- Ends the travel of a carriage on a linear axis: holds a rubber buffer, and beside it the limit switch that should act first. One at each end, 80 a year.
- Datum: the flat steel seat it stands on, and the plane that carries the buffer, square to the travel.
- The carriage edge is 12 thick, its middle 36 above the seat.
- Buffer: 30 in diameter, 25 long, M8 stud 10 long. Switch: 12 mm threaded barrel, nuts 17 across flats.
- The seat has two M6 threads, 24 apart, 30 beyond the buffer's plane.
- Beyond that plane, 150 of length is free.
- A fixed cable trough runs over the bracket, from 16 beside its centre outward. Its face is 50.5 above the seat, and its near edge is rounded to 4.
- Worst load: the drive pushes on at its peak of 3,700 N after the switch has failed.

If the switch fails, 3,700 N arrives 36 above the seat and tries to tip the bracket over its far end. A long foot counters this: it runs 75 away from the carriage, so the screws at 30 have a 45 lever and together hold 3,700 x 36 / 45 = 3.0 kN, easy for two M6.

The upright is 10 thick and 60 wide. Bent at its root, 26 below the buffer's axis, it sees 96 MPa, well below the yield of S235. The foot is bent harder. At the screws it carries 3,700 x 36 = 133,200 Nmm, and the two 6.6 holes leave 46.8 of its width, so it sees 133,200 / (46.8 x 10² / 6) = 171 MPa. That is still below the yield of 235, but a thinner angle would not do.

That shape is an angle, so it is sawn from rolled bar, 75 x 50 x 10, and needs no bend or weld. The 10 mm upright also gives the M8 stud its full length of thread. Buffer and switch sit 14 either side of centre, both at the carriage edge's mid-height, which keeps the switch's nut clear of the buffer. Powder coating protects it.

At the bar's full 50, the upright's top would be only 0.5 short of the cable trough, and a rolled 50 leg can come out 1 too long and press on it. The upright is therefore cut down to 48 before coating, which leaves 2.5. The buffer's round side passes the trough's rounded edge with 0.4 to spare, and may rub there when it is squeezed.

The model, in build123d:

```python
"""Stop bracket. Carries a buffer and a limit switch at an end of the suction rail."""

from build123d import *

SIDES = (-1, 1)
POST = (80, 80, 5)
SUCTION_BEAM = (40, 60, 5)
POST_N = 270
GUIDE = {15: (15, 15, 4, 7.5, 5.3, 28, 34, 61, 26, 26, 5), 20: (20, 17.5, 5, 9.5, 8.5, 30, 44, 77, 36, 32, 6), 25: (23, 22, 6, 11, 9, 40, 48, 84, 35, 35, 8)}
SUCTION_PAD = (19.5, 50)  # flat bar of 20, ground
SUCTION_N = POST_N - POST[0] / 2 - SUCTION_BEAM[0] - SUCTION_PAD[0]
SUCTION_PLATE = (220, 12)
SUCTION_FACE_N = SUCTION_N - GUIDE[20][5] - SUCTION_PLATE[1]
STOP_ANGLE = (75, 48, 10)  # rolled 75 x 50 x 10, its upright cut down to clear the cable trough
STOP_SCREW = (30, 12)
CLEAR = {3: 3.4, 4: 4.5, 5: 5.5, 6: 6.6, 8: 9, 10: 11, 12: 13.5}
SENSOR_HOLE = {12: 12.5, 18: 18.5}
RIGHT, LEFT, BACK, FRONT, UP, DOWN = (Vector(d) for d in ((1, 0, 0), (-1, 0, 0), (0, 1, 0), (0, -1, 0), (0, 0, 1), (0, 0, -1)))
STANDING, CUT = (Align.CENTER, Align.CENTER, Align.MIN), Mode.SUBTRACT


def boss(d, length, way, *points, mode=Mode.ADD):
    with Locations(*[Location(Plane(p, z_dir=way)) for p in points]):
        Cylinder(d / 2, length, align=STANDING, mode=mode)


def drill(d, depth, way, *points):
    boss(d, depth, way, *points, mode=CUT)


def outline(*points, mode=Mode.ADD):
    twice_area = sum(a[0] * b[1] - a[1] * b[0] for a, b in zip(points, points[1:] + points[:1]))
    Polygon(*(points if twice_area > 0 else points[::-1]), align=None, mode=mode)


STOP_OUT, STOP_ACROSS = SUCTION_N - SUCTION_FACE_N - SUCTION_PLATE[1] / 2, 14

foot, height, t = STOP_ANGLE
with BuildPart() as bracket:
    with BuildSketch(Plane.YZ):
        outline((0, 0), (foot, 0), (foot, t), (t, t), (t, height), (0, height))
    extrude(amount=SUCTION_BEAM[1] / 2, both=True)
    drill(CLEAR[6], t, UP, *[(s * STOP_SCREW[1], STOP_SCREW[0], 0) for s in SIDES])
    drill(8, t, BACK, (-STOP_ACROSS, 0, STOP_OUT))
    drill(SENSOR_HOLE[12], t, BACK, (STOP_ACROSS, 0, STOP_OUT))

result = bracket.part
```
